Users of an air shower take off its return grille without tools, and can then reach round to the blower's inlet. The wheel may still be turning. Fingers must be kept from it.

- The guard lies on the flat flange of a bell-shaped inlet ring, 167 mm inside and 200 mm outside. Four 3 mm rivets on a 184 mm circle, at 45°, hold both.
- The ring's bore is 152 mm. Its inner lip lies 10.6 mm below the flange's face, and the wheel's blades turn behind that lip.
- EN ISO 13857 asks for 10 mm from a slot of up to 6 mm to the moving part.
- Flow 0.106 m³/s. The blower has about 200 Pa to spare, by estimate.
- The outer wall is 39 mm from the flange, and air needs that gap.
- Damp, dusty air.
- Quantity: 600 a year.

Safety sets the slot width, and the air wants as many slots as possible.

With 2 mm sheet the guard's outer face is 12.6 mm from the ring's lip, and the blades are further still. Slots 6 mm wide are therefore allowed. Nine rings of them, 8 mm apart, leave bars of 2 mm.

The open area is about 13,100 mm², 72% of the 152 mm bore. Air passes at 0.106 / 0.0131 = 8.1 m/s, a dynamic pressure of 0.6 × 8.1² = 39 Pa, well within the 200 Pa to spare.

Four spokes at least 4 mm wide tie the bars together. They point at the rivets, so a push on the middle goes straight to the fixings. Four more of the same width stand midway between them, across all rings of slots but the innermost, which has no room for them. The rim outside the slots is 20 mm wide and covers the ring's flange.

The bars need both the 2 mm sheet and the extra spokes to withstand a hard push of 30 N. In 1 mm sheet with only the first four spokes, the outermost bar is 2 mm wide, 1 mm thick and 110 mm long. A fingertip's push of 10 N bends it with 10 × 110 / 8 = 138 Nmm, which is about 410 MPa, and the sheet yields at some 250 MPa. Such a bar gives way and the slot opens. With eight spokes the longest bar is 53 mm, and in 2 mm sheet even 30 N, or 30 × 53 / 8 = 199 Nmm, gives only 150 MPa. With only one of the two, 30 N would bend the bars for good: it gives about 310 MPa in 2 mm sheet with four spokes, and 600 MPa in 1 mm sheet with eight.

The thicker sheet needs rivets with 1 mm more grip, 4.5 mm in place of 3.5 mm. They are asked of the blower's designer.

A flat disc takes only 2 mm of the gap to the wall. Laser cutting makes all the slots without a tool, and galvanised steel resists the damp.

The model, in FreeCAD:

```python
"""Inlet guard. Keeps fingers from the wheel while the grille is off."""

import math
import FreeCAD as App
import Part
from FreeCAD import Vector

SHEET = 2  # in 1 mm sheet a push of 30 N bends the bars aside
RIVET_HOLE = {3: 3.1, 4: 4.1}
INLET_FLANGE = 200
INLET_RIVET_R = 92
GUARD_SLOT, GUARD_RADII, GUARD_SPOKE, GUARD_SPOKES = 6, range(13, 80, 8), 4, 4  # finger guard to EN ISO 13857


def polar(radius, angle):
    a = math.radians(angle)
    return Vector(radius * math.cos(a), radius * math.sin(a), 0)


def circle_of(radius, count, start=0):
    return [polar(radius, start + 360 * k / count) for k in range(count)]


INLET_RIVETS = circle_of(INLET_RIVET_R, 4, 45)


def holes(points, d, depth=4):
    """Round holes at points, reaching depth to either side of them."""
    return [Part.makeCylinder(d / 2, 2 * depth, p - Vector(0, 0, depth)) for p in points]


def arc_slot(radius, start, size, width):
    """A round-ended slot along an arc about the origin, cutting right through the sheet."""
    end, middle = start + size, start + size / 2
    inner, outer = radius - width / 2, radius + width / 2
    wire = Part.Wire([
        Part.Arc(polar(outer, start), polar(outer, middle), polar(outer, end)).toShape(),
        Part.Arc(polar(outer, end), polar(radius, end) + polar(width / 2, end + 90), polar(inner, end)).toShape(),
        Part.Arc(polar(inner, end), polar(inner, middle), polar(inner, start)).toShape(),
        Part.Arc(polar(inner, start), polar(radius, start) + polar(width / 2, start - 90), polar(outer, start)).toShape(),
    ])
    wire.translate(Vector(0, 0, -SHEET))
    return Part.Face(wire).extrude(Vector(0, 0, 3 * SHEET))


sheet = Part.makeCylinder(INLET_FLANGE / 2, SHEET)
slots = []
for radius in GUARD_RADII:
    spokes = GUARD_SPOKES if radius == GUARD_RADII[0] else 2 * GUARD_SPOKES  # the innermost ring has no room for more
    start = math.degrees(math.asin((GUARD_SPOKE + GUARD_SLOT) / (2 * radius)))
    for k in range(spokes):  # the first spoke points at a rivet, at 45 degrees
        slots.append(arc_slot(radius, start + 45 + 360 * k / spokes, 360 / spokes - 2 * start, GUARD_SLOT))
sheet = sheet.cut(slots + holes(INLET_RIVETS, RIVET_HOLE[3]))

result = sheet
Part.show(result)
```
